In a camera head, a small stepper turns a worm by belt. We need the piece that holds the motor beside the worm's bearing block. The datum is the worm's axis, where it leaves the block's flat end face; y points away from the surface that the block stands on, 20 mm below the axis.

- The block's face is 28 mm wide, with four M3 threads on a 21 mm square about the axis. A 22 mm ball bearing lies flush in it and must be kept in. The 8 mm shaft passes out.
- The motor is NEMA 17: 42.3 mm square, 22 mm pilot, four M3 on a 31 mm square. It lies beside the block, with its axis at x = 7.7, y = 43.9. The endless belt needs ±0.7 mm of adjustment.

The worm can thrust outward with 380 N; the belt pulls about 50 N. It is dry inside. 240 a year.

Both fixing faces lie in one plane, so a flat plate is enough. I cut it by laser from 3 mm 5052 aluminium and tumble off the burrs.

It also keeps the bearing in. The hole round the shaft is 17 mm, so the plate covers the 22 mm outer ring by 2.5 mm and stays clear of the inner one. The thrust of 380 N is 95 N for each M3 screw.

The motor's pilot hole and its four screw holes are slots with 1.5 mm of travel along y. Loosen four screws, slide the motor, and the belt is tight; no idler is needed.

The outline follows the two parts. It is 30 mm wide at the block and reaches 15 mm below the axis, which leaves 5 to the surface under the block. Then it widens to 44 mm over the motor's face. The corners have 3 mm radii.

CAD program (CadQuery, mm):

```python
"""Motor plate."""

import math
import cadquery as cq

CLEAR = {3: 3.4, 4: 4.5, 5: 5.5, 6: 6.6, 8: 9}  # ISO 273 medium
BLOCK_W = 28
BLOCK_GRID = 21
MOTOR_PLATE_T = 3
NEMA = 42.3
NEMA_HOLES = 31
NEMA_PILOT = 22
BELT_CENTRES = 44.55
BELT_LEAN = 10
MOTOR_AT = (BELT_CENTRES * math.sin(math.radians(BELT_LEAN)), BELT_CENTRES * math.cos(math.radians(BELT_LEAN)))


def make_motor_plate():  # about the worm's axis
    (x, y), half, wide = MOTOR_AT, NEMA / 2, BLOCK_W / 2 + 1
    return (
        cq.Workplane("XY")
        .polyline([(-wide, -wide), (wide, -wide), (wide, wide - 4), (x + half, y - half - 1), (x + half, y + half + 1), (-wide, y + half + 1)])
        .close()
        .extrude(MOTOR_PLATE_T)
        .edges("|Z")
        .fillet(3)
        .faces(">Z")
        .workplane(origin=(0, 0, 0))
        .hole(17)
        .rarray(BLOCK_GRID, BLOCK_GRID, 2, 2)
        .hole(CLEAR[3])
        # slots, to tighten the belt
        .pushPoints([MOTOR_AT])
        .slot2D(1.5 + NEMA_PILOT + 0.4, NEMA_PILOT + 0.4, 90)
        .cutThruAll()
        .center(x, y)
        .rarray(NEMA_HOLES, NEMA_HOLES, 2, 2)
        .slot2D(1.5 + CLEAR[3], CLEAR[3], 90)
        .cutThruAll()
    )


result = make_motor_plate()
```
